Under the lid of a small quadcopter's head, at 155.6 mm above the datum rim, one bracket has to carry a nano camera and two radio boards and keep the flight controller at its distance. The camera is 14 mm wide and 7 mm deep, has M2 threads in its sides, and tilts by hand from level to 53° about an axis 23 mm forward of the centre and 161 mm up, where friction must hold it; wave washers of 20 N go under its screws. Its three thin wires leave at its back and run down past the bracket to the flight controller. M3 screws on a 30.5 mm square pass down to the controller's grommets, whose tops lie at 148 mm; a 27 mm transmitter hangs below on M2 screws at 20 mm square, with a can of 14.6 x 18.6 mm that must reach up to a heat sink, and a receiver of 10 x 18 x 3 mm is taped on 19.3 mm to one side. Make 300 a year.

With cheeks pointing up and posts pointing down, this part's plate can't lie flat on a print bed. It is therefore sintered in PA12, which needs no supports.

A 2 mm plate, 37 mm square, lies against the lid and is clamped by the boards' screws. Four 6 mm posts, 5.6 mm long, reach the grommets and set the controller's height, so no loose spacers are needed. An opening of 15.6 x 19.6 mm lets the transmitter's can through to its heat sink. A shelf at one side carries the receiver.

Two cheeks 1.6 mm thick stand against the camera's sides, with 2.2 mm holes for its M2 screws. The washers give about 2 x 20 x 0.2 x 1.8 = 14 N mm of friction, ample for a camera of a few grams. The plate's front edge touches the camera's back when it looks level, and so stops it there. A notch of 2.5 mm radius in the middle of that edge lets the camera's wires down.

The model, in FreeCAD:

```python
"""Camera cradle. Under the lid: it carries camera and radio boards, and spaces the flight controller"""

import FreeCAD as App
import Part
from FreeCAD import Vector

M3_CLEAR = 3.4
M2_CLEAR = 2.4
CAP_TOP, LID_T = 158, 2.4
LID_UNDER = CAP_TOP - LID_T
STACK_PITCH, RADIO_PITCH = 30.5, 20  # the 30.5 M3 and 20 M2 board patterns
CAMERA_Y = -23
CAMERA_Z = 161
CAMERA_W = 14
CAMERA_DEPTH = 7
CRADLE_W, CRADLE_T, CRADLE_OPENING, CHEEK_T, CHEEK_R = 37, 2, 15.6, 1.6, 3.2
CRADLE_Z = LID_UNDER - CRADLE_T
SHELF_X, SHELF_L = 24.5, 16
BOARD_T = 1.6
GROMMET_D = 6
GROMMET_LIP = 1.2
FC_Z = 145.2


def rounded_plate(x, y, width, length, radius):
    """Plate of the cradle's thickness with its low corner at x, y and rounded upright edges"""
    box = Part.makeBox(width, length, CRADLE_T, Vector(x, y, CRADLE_Z))
    upright = [e for e in box.Edges if e.BoundBox.ZLength > CRADLE_T / 2]
    return box.makeFillet(radius, upright)


def grid(pitch):
    return [(x * pitch / 2, y * pitch / 2) for x in (-1, 1) for y in (-1, 1)]


plate = rounded_plate(-CRADLE_W / 2, -CRADLE_W / 2, CRADLE_W, CRADLE_W, (CRADLE_W - STACK_PITCH) / 2)
shelf = rounded_plate(0, -SHELF_L / 2, SHELF_X, SHELF_L, 2)
# stops the camera when it looks level
stop_w = CAMERA_W + 2 * CHEEK_T
stop = Part.makeBox(stop_w, 2, CRADLE_T, Vector(-stop_w / 2, CAMERA_Y + CAMERA_DEPTH / 2, CRADLE_Z))

opening_l = CRADLE_OPENING + 4
cuts = [
    rounded_plate(-CRADLE_OPENING / 2, -opening_l / 2, CRADLE_OPENING, opening_l, 1),
    Part.makeCylinder(2.5, CRADLE_T, Vector(0, -CRADLE_W / 2, CRADLE_Z)),
]
for x, y in grid(RADIO_PITCH):
    cuts.append(Part.makeCylinder(M2_CLEAR / 2, CRADLE_T, Vector(x, y, CRADLE_Z)))

post_z = FC_Z + BOARD_T + GROMMET_LIP
posts = []
for x, y in grid(STACK_PITCH):
    posts.append(Part.makeCylinder(GROMMET_D / 2, CRADLE_Z - post_z, Vector(x, y, post_z)))
    cuts.append(Part.makeCylinder(M3_CLEAR / 2, LID_UNDER - post_z, Vector(x, y, post_z)))

cradle = plate.multiFuse([shelf, stop] + posts).removeSplitter()
for tool in cuts:
    cradle = cradle.cut(tool)

cheeks = []
for side in (1, -1):
    x = side * (CAMERA_W + CHEEK_T) / 2 - CHEEK_T / 2
    front = Vector(x, CAMERA_Y - CHEEK_R, CAMERA_Z)
    back = Vector(x, CAMERA_Y + CHEEK_R, CAMERA_Z)
    outline = Part.makePolygon([
        front,
        Vector(x, CAMERA_Y - CHEEK_R, CRADLE_Z),
        Vector(x, 1 - CRADLE_W / 2, CRADLE_Z),
        Vector(x, 1 - CRADLE_W / 2, LID_UNDER),
        back,
    ])
    top = Part.Arc(back, Vector(x, CAMERA_Y, CAMERA_Z + CHEEK_R), front).toShape()
    cheek = Part.Face(Part.Wire(outline.Edges + [top])).extrude(Vector(CHEEK_T, 0, 0))
    hole = Part.makeCylinder(1.1, CHEEK_T, Vector(x, CAMERA_Y, CAMERA_Z), Vector(1, 0, 0))
    cheeks.append(cheek.cut(hole))

result = cradle.multiFuse(cheeks).removeSplitter()
Part.show(result)
```
